A camera pod tilts on a stainless sleeve of 5.95 mm. It needs a bearing there, directly beside the running seal that it has to keep centred. Zero is the shoulder in the pod's boss.

- Inward, the boss is bored 7.5 mm for 0.95 mm. A clutch part turns 1.15 mm from the shoulder.
- Outward, an 8.45 mm bore holds the seal, a 1.5 mm O-ring, and ends at a washer 2.25 mm from the shoulder. The ring needs 1.85 mm of that width and a firm inner wall.
- The seal is squeezed by only 0.25 mm, so the bearing's play must stay near 0.03 mm.
- Radial load: 102 N in a knock, a few newtons otherwise.
- Speed: 25 degrees a second, back and forth.
- Number needed: 200 a year.

Only 1.55 mm of length is free: 0.4 mm on the seal's side and 1.15 mm inward. A rolling bearing won't go in, so a flanged bush uses nearly all of it.

The flange, 8.35 mm across and 0.4 mm thick, seats on the shoulder. It stops the bush when it is pressed in and forms the seal's inner wall, with exactly 1.85 mm left for the ring. The body is 7.52 mm across for a press of 0.02 mm and ends 0.1 mm short of the clutch part.

Seat and bore are turned in one chucking, so that the seal is centred by the same axis. The bore is 6.00 mm; pressing closes it by about 0.02 mm, which leaves 0.03 mm on the sleeve.

After its chamfer, 1.35 mm of the bore carries load: 102 / (5.95 x 1.35) = 13 MPa. Phosphor bronze takes that easily at such a slow swing, and a plastic would creep out of its press fit.

CAD program (build123d, mm):

```python
"""Drive bush. Its flange is the inner wall of the tilt seal's gland.

Drawn about the tilt axis, with z pointing inward; the shoulder in the pod's boss is at z = -11.45.
"""

import math
from build123d import *

RUNNING_W = 1.85
RUNNING_GLAND = 1.25
RECESS_FLOOR = 13.9
TILT_LAND_D = 5.95
THRUST_T = 0.2
SEAL_WALL = -10.5
TILT_GLAND_D, TILT_GLAND_FLOOR = TILT_LAND_D + 2 * RUNNING_GLAND, RUNNING_W + THRUST_T - RECESS_FLOOR
DRIVE_BUSH_D, DRIVE_BUSH_TIGHT, DRIVE_BUSH_BORE, DRIVE_BUSH_FLANGE_T, DRIVE_BUSH_END = 7.5, 0.02, 6, 0.4, SEAL_WALL + 0.1
DRIVE_BUSH_SEAT = TILT_GLAND_FLOOR + DRIVE_BUSH_FLANGE_T
DRIVE_BUSH_OUT = [(TILT_GLAND_D / 2 - 0.05, TILT_GLAND_FLOOR), (TILT_GLAND_D / 2 - 0.05, DRIVE_BUSH_SEAT), ((DRIVE_BUSH_D + DRIVE_BUSH_TIGHT) / 2, DRIVE_BUSH_SEAT),
                  ((DRIVE_BUSH_D + DRIVE_BUSH_TIGHT) / 2, DRIVE_BUSH_END, 0.15)]
DRIVE_BUSH_IN = [(DRIVE_BUSH_BORE / 2, TILT_GLAND_FLOOR, 0.1), (DRIVE_BUSH_BORE / 2, DRIVE_BUSH_END)]


def chamfered(points):
    """The corners of a closed outline, with those that name a chamfer cut off."""
    corners = []
    for before, corner, after in zip([points[-1], *points], points, [*points[1:], points[0]]):
        if len(corner) == 2 or not corner[2]:
            corners.append(corner[:2])
            continue
        for other in (before, after):
            share = corner[2] / math.dist(corner[:2], other[:2])
            corners.append(tuple(a + (b - a) * share for a, b in zip(corner[:2], other[:2])))
    return corners


def half_section(outer, inner):
    with BuildSketch(Plane.XZ) as section:
        Polygon(*chamfered([*outer, *inner[::-1]]), align=None)
    return section.sketch


outlines = (DRIVE_BUSH_OUT, DRIVE_BUSH_IN)

with BuildPart() as ring:
    revolve(half_section(*outlines), Axis.Z)

result = ring.part
```
